In a soap pump this part keeps the plunger in the barrel, guides it, locks it down and lets air in. Heights count from the bottle neck's top.

The barrel's spigot is 15.9 mm outside and 13.5 mm inside and ends at +7.6, with a 16.6 mm bead at +5.6 and 36 notches 1 mm deep. Its bore tapers by 1 degree a side to 13.2 mm at −0.8, then narrows to 12.3 mm at −2.5. A collar turns below +3.8. The stem is 7.2 mm thick; its 9.4 mm foot starts at −2.3. The piston must stop with its top lip, in a 12.3 mm bore, at −4.4, pushed up by 7.7 N.

The head's shank is 8.3 mm and ends at +22, with a 9.9 mm single thread of 2.2 mm pitch that starts at +24. It should land after 16 to 18 mm. Locked 20 mm down, the head's skirt stands at +9.5 and its 10.45 mm hub, reaching +8.3, must shut off the air. A hard push is 100 N. The moulds have no unscrewing cores; 300,000 a year.

Air and thread share one solution. The female thread is three lugs of 64 degrees, 8.9 mm across the crests, which overlap the head's thread by 0.5 mm. Under each lug a slit lets the core reach it without unscrewing, and the slits, about 13 mm² together, admit the air. The lugs start at +5.6, where the head lands after 15.9 to 18.1 mm, depending on how it is turned.

The part is moulded in PP, which lets the shallow snap groove strip off its core. Thirty-six pointed teeth find the barrel's notches and take the locking torque.

Between the slits and the stem a guide tube runs all round, 3.5 mm long with 0.2 mm of play. Below it a sleeve ends at −4.4 and stops the piston. The top is at +9.2, and its 10.4 mm mouth grips the hub by less than 0.1 mm.

The model, in CadQuery:

```python
"""Retaining cap."""

from math import radians, tan
import cadquery as cq

DRAFT = 0.6
PRESS_FIT = 0.1
FLANK = 30  # of threads and rings
FLANGE_TOP = 2.3
SPIGOT_D, SPIGOT_BORE, SPIGOT_TOP, BARB_Z, BARB_H = 15.9, 13.5, 7.6, 5.6, 0.35
TEETH, TEETH_Z = 36, 6.6  # pointed, so that the retaining cap finds its own place and then cannot turn
MOUTH_Z = -0.8
CAP_D, CAP_Z, CAP_TOP, CAP_EDGE_R, CAP_BORE = 19, 4.1, 9.2, 0.7, 10.4
GUIDE_TOP, GUIDE_Z, GUIDE_PLAY = 1.5, -2, 0.2  # a tube all round the stem
SLEEVE_D, SLEEVE_Z = 12.1, -4.4
LOCK_PITCH = 2.2
LOCK_CREST_W = 0.4
LUGS, LUG_ARC, LUG_BORE, LUG_Z = 3, 64, 8.9, 5.6  # the cap's thread is three lugs, which need no unscrewing core
STEM_D = 7.2


def slope(height, angle=DRAFT):
    return abs(height) * tan(radians(angle))


def spun(*points, arc=360):
    """A ring or disc about z, from the corners (radius, height) of its section."""
    return cq.Workplane("XZ").polyline(points).close().revolve(arc, (0, 0, 0), (0, 1, 0))


def post(d, start, end, draft=DRAFT, arc=360):
    """A round post or core, d across at start, that narrows toward end by the draft."""
    return spun((0, start), (d / 2, start), (d / 2 - slope(end - start, draft), end), (0, end), arc=arc)


def thread(root_d, crest_d, crest_w, pitch, turns, z):
    """A right-hand thread ridge that starts on +x at height z; its foot is sunk into the wall."""
    crest, foot = crest_d / 2, root_d / 2 + (root_d - crest_d) / 8
    half, lean = crest_w / 2 + slope(crest - foot, FLANK), slope(crest_w, 2)
    section = [(foot, z - half), (crest + lean, z - crest_w / 2), (crest, z + crest_w / 2), (foot, z + half)]
    helix = cq.Wire.makeHelix(pitch, pitch * turns, foot, cq.Vector(0, 0, z))
    return cq.Workplane("XZ").polyline(section).close().sweep(helix, isFrenet=True)


def spigot():
    """The housing's top with its snap bead: a long lead-in above, a steep flank below."""
    r = SPIGOT_D / 2
    return spun(
        (0, FLANGE_TOP),
        (r, FLANGE_TOP),
        (r, BARB_Z - 0.4),
        (r + BARB_H, BARB_Z - 0.2),
        (r + BARB_H, BARB_Z + 0.2),
        (r, BARB_Z + 1.2),
        (r - 0.05, SPIGOT_TOP),
        (0, SPIGOT_TOP),
    )


def teeth():
    """Wedges all round the spigot's top: cut from the housing, added to the retaining cap."""
    inner, outer = SPIGOT_BORE / 2 - BARB_H, SPIGOT_D / 2 + BARB_H
    half = slope(outer, 180 / TEETH)
    wedge = (
        cq.Workplane("YZ")
        .polyline([(0, TEETH_Z), (half, SPIGOT_TOP), (-half, SPIGOT_TOP)])
        .close()
        .extrude(outer - inner)
        .val()
    )
    return cq.Workplane("XY").polarArray(inner, 0, 360, TEETH).eachpoint(lambda loc: wedge.moved(loc))


window = post(CAP_BORE, LUG_Z - 1, GUIDE_Z, -DRAFT, LUG_ARC).cut(post(LUG_BORE, GUIDE_TOP, GUIDE_Z))
ridge = thread(CAP_BORE, LUG_BORE, LOCK_CREST_W, LOCK_PITCH, LUG_ARC / 360, LUG_Z)
cap = (
    post(CAP_D, CAP_Z, CAP_TOP, 1)
    .edges(">Z")
    .fillet(CAP_EDGE_R)
    .cut(spigot())
    .union(post(SPIGOT_BORE + PRESS_FIT / 2, SPIGOT_TOP, MOUTH_Z, 1))
    .union(teeth())
    .union(post(SLEEVE_D, MOUTH_Z, SLEEVE_Z))
    .cut(post(CAP_BORE, CAP_TOP, GUIDE_TOP))
    .cut(post(STEM_D + GUIDE_PLAY, GUIDE_TOP, GUIDE_Z, -DRAFT))
    .cut(post(CAP_BORE, GUIDE_Z, SLEEVE_Z, -DRAFT))
)
# The slit under each lug, outside the guide, lets the core reach it and lets air in
for k in range(LUGS):
    angle = 360 * k / LUGS
    cap = cap.cut(window.rotate((0, 0, 0), (0, 0, 1), angle))
    cap = cap.union(ridge.rotate((0, 0, 0), (0, 0, 1), angle).translate((0, 0, LOCK_PITCH * k / LUGS)))

result = cap
```
